- Mounts a small loudspeaker behind the grille in a robot's head, with no fastener showing outside.
- Datum: the grille's centre, on the inner face of the head's side wall.
- Wall: ABS, 2.5 mm thick and flat here. The grille's holes cover 44 x 44 mm.
- Loudspeaker: 60 g, 3 W, with a 62 mm square flange 2 mm thick, and a cone opening 46 mm across. Four M3 x 8 screws on a 54 mm square, driven from inside the head.
- The screws must not reach the wall.
- The loudspeaker must come out again for replacement.
- Dry indoor use, with road vibration in a van.
- One in each robot, 100 a year.

The wall is too thin to take a thread and may not show a screw, so the ring is cemented to it and carries the threads itself. ABS bonds to the ABS wall with solvent cement.

The screws decide the thickness. Under the 2 mm flange, 6 mm of each M3 x 8 is left. In 8 mm sheet the tips stop 2 mm short of the wall, and the threads can be tapped right through, with no blind holes.

The opening is 48 mm square. It clears the 44 mm field of grille holes by 2 mm on each side and the 46 mm cone by 1 mm, so nothing covers the sound. Outside the ring is 66 mm square, 2 mm beyond the flange all round. That leaves a 9 mm border to cement and 4.5 mm of plastic outside each thread. A CNC router cuts the whole outline and drills the four holes for the threads in one clamping, so they need no jig. The ring must not be laser-cut: ABS this thick melts at the edges, and its fumes contain hydrogen cyanide.

CAD program (FreeCAD, mm):

```python
"""Speaker ring."""

import FreeCAD as App
import Part
from FreeCAD import Vector

SIDES = (1, -1)  # the two halves of the ring, +x and -x
SPEAKER_RING = (66, 8)
SPEAKER_OPENING = 48
SPEAKER_BOLTS = 54


def both(*points):
    """The points and their mirror images across the middle plane."""
    return [(side * x, y) for x, y in points for side in SIDES]


def grid(w, l):
    return both((w / 2, -l / 2), (w / 2, l / 2))


def circles(points, d):
    return Part.Compound(
        [Part.Face(Part.Wire(Part.makeCircle(d / 2, Vector(x, y, 0)))) for x, y in points]
    )


def rounded_box(size, height, radius):
    """A square block centred on the z axis, with rounded upright edges."""
    box = Part.makeBox(size, size, height, Vector(-size / 2, -size / 2, 0))
    upright = [e for e in box.Edges if e.BoundBox.ZLength > height / 2]
    return box.makeFillet(radius, upright)


ring = rounded_box(SPEAKER_RING[0], SPEAKER_RING[1], 5)
ring = ring.cut(rounded_box(SPEAKER_OPENING, SPEAKER_RING[1], 6))
holes = circles(grid(SPEAKER_BOLTS, SPEAKER_BOLTS), 3)
ring = ring.cut(holes.extrude(Vector(0, 0, SPEAKER_RING[1])))

result = ring
Part.show(result)
```
